Mounting round the mouth of a 128 kg vacuum chamber; it carries the door's fittings and is the front foot. Millimetres from the mouth's centre: x rearward, y towards the hinges, z up.

- Tube: 434 x 634 end, corners R10, shoulder at x 17, M6 threads at y ±56, ±156, z ±332. The door may touch only the tube.
- Hinge forks, z ±337.5: feet 29 high, y 172.5–239, x 2.5–11.5, adjustable ±1. M6 screws at y 190.5, 203.5 and M8 jacks at 177, 217 come from behind.
- Backings behind, on M5 screws: y 184.5, 209.5, z ±345.5.
- M8 catch studs, adjustable along x: y -180, z ±335.
- Door stay, 8 high, 16 wide, slanting up to 52°: pulls 1.1 kN on an upright 5 mm dowel at x 9.5, y 115, z 335. M8 plunger above it: y 131.
- Bench: z -365; 5–80 °C; 100 a year.

The fittings lie all round the tube, so I make a frame of 5083 plate, 483 x 730 x 15 mm. It is laser-cut, then milled from one side, as all pockets and counterbores face forward.

- The front face lies 2 mm behind the mouth, where the door cannot touch it. The opening leaves 1 mm round the tube.
- Eight M6 heads sink into counterbores 6.5 mm deep.
- The fork pockets are 10.5 mm deep, which leaves 1 mm behind each foot for setting. They are 29.2 mm high, so the forks stay level. The backing screws are countersunk in the 4.5 mm floor, clear of the forks.
- The catch studs have thread through all 15 mm.
- The stay slants through a 58 x 9 mm window. Its dowel enters from the top edge and is held above and below the window. The shorter seat sees at most 1,100/(5 x 5.5) = 40 MPa on average, to be tested.
- The lower edge is the foot.

CAD program (CadQuery, mm):

```python
"""Front plate. Its x is the brief's y, its y the brief's z, and its z runs rearward from the front face, 2 mm behind the mouth."""

import cadquery as cq

BORE_W = 400
BORE_H = 600
RIB_Y = (-156, -56, 56, 156)
LAND, LAND_R = 17, 10  # seal land round the mouth, which passes through the front plate
FRONT_W, HEIGHT, PLATE_T, PLATE_R = 483, 730, 15, 5
GAP, PLATE_PLAY = 2, 1  # behind the land, and round the tube's step
OPENING = (BORE_W + 2 * (LAND + PLATE_PLAY), BORE_H + 2 * (LAND + PLATE_PLAY), LAND_R)
ROW_Z = 332
RIB_SCREWS = [(y, s * ROW_Z) for s in (1, -1) for y in RIB_Y]
CLEAR = {4: 4.5, 5: 5.5, 6: 6.6, 8: 9}
COUNTERBORE = {5: (9.5, 5), 6: (11, 6.5), 8: (15, 8.5)}
COUNTERSINK = {4: 8.96, 5: 11.2}  # ISO 10642
DOOR_W = 450
CORNER_Z = 337.5
CORNERS = (CORNER_Z, -CORNER_Z)  # heights of the hinges
KNUCKLE_R = 6.5
PIN_Y = DOOR_W / 2 + KNUCKLE_R + 1
FORK_H = 29
FORK_L = 60
FOOT_T = 9
FOOT_SINK = 0.5
POCKET_PLAY, POCKET_R = 0.2, 4.5
FORK_POCKET = (2 * (FORK_L + POCKET_R), FORK_H + POCKET_PLAY, POCKET_R)
BACKING_Y = 197
FORK_SCREWS, JACKS, ANCHORS = [(BACKING_Y + pitch / 2, BACKING_Y - pitch / 2) for pitch in (13, 40, 25)]
ANCHOR_Z = 345.5
JACK_D = 8
ADJUST = 1
BACKING_SCREWS = [(y, s * ANCHOR_Z) for s in (1, -1) for y in ANCHORS]
FORK_SEAT = FOOT_SINK + FOOT_T + ADJUST
CATCH_Y = -180
CATCH_Z = 335
CATCHES = [(CATCH_Y, s * CATCH_Z) for s in (1, -1)]
PLUNGER_D = 8
STUD_D = 8
STAY_Y = 115
STAY_Z = 335
GUIDE_X = GAP + PLATE_T / 2
STAY_GAP = 9
STAY_ROOM = 58
DOWEL_HOLE = 5.1
DOWEL_TIP = STAY_Z - 10
KEEPER_D = 6
KEEPER_THREAD = 11.5
DETENT_OFF = 16


def rounded_block(width, height, radius, thickness, points=((0, 0),)):
    return (
        cq.Workplane("XY")
        .pushPoints(points)
        .box(width, height, thickness, centered=(True, True, False))
        .edges("|Z")
        .fillet(radius)
    )


def underneath(z):
    """Workplane facing forward, so that holes run rearward; its y is reversed."""
    return cq.Workplane(cq.Plane(origin=(0, 0, z), xDir=(1, 0, 0), normal=(0, 0, -1)))


def edge_hole(x, edge, z, d, depth):
    return cq.Workplane("XZ", origin=(x, edge, z)).circle(d / 2).extrude(depth)


def dowel_hole(edge, z):
    """From a plate's top edge across the stay, tapped at its mouth."""
    return edge_hole(STAY_Y, edge, z, DOWEL_HOLE, edge - DOWEL_TIP).union(
        edge_hole(STAY_Y, edge, z, KEEPER_D, KEEPER_THREAD)
    )


front = cq.Workplane("XY", origin=(0, 0, PLATE_T))  # CadQuery's front, which faces +z: here the plate's rear face

plate = (
    rounded_block(FRONT_W, HEIGHT, PLATE_R, PLATE_T)
    .cut(rounded_block(*OPENING, PLATE_T))
    .cut(rounded_block(*FORK_POCKET, FORK_SEAT, [(PIN_Y, z) for z in CORNERS]))
    .cut(cq.Workplane("XY").center(STAY_Y, STAY_Z).slot2D(STAY_ROOM, STAY_GAP).extrude(PLATE_T))
    .cut(dowel_hole(HEIGHT / 2, GUIDE_X - GAP))
    .cut(edge_hole(STAY_Y + DETENT_OFF, HEIGHT / 2, GUIDE_X - GAP, PLUNGER_D, HEIGHT / 2 - STAY_Z))
)

plate = (
    plate.copyWorkplane(underneath(0))
    .pushPoints([(y, -z) for y, z in RIB_SCREWS])
    .cboreHole(CLEAR[6], *COUNTERBORE[6])
    .copyWorkplane(front)
    .pushPoints([(y, z) for y in FORK_SCREWS for z in CORNERS])
    .hole(CLEAR[6])
    .copyWorkplane(front)
    .pushPoints([(y, z) for y in JACKS for z in CORNERS])
    .hole(CLEAR[JACK_D])
    .copyWorkplane(underneath(FORK_SEAT))
    .pushPoints([(y, -z) for y, z in BACKING_SCREWS])
    .cskHole(CLEAR[5], COUNTERSINK[5], 90)
    .copyWorkplane(front)
    .pushPoints(CATCHES)
    .hole(STUD_D)
)

result = plate
```
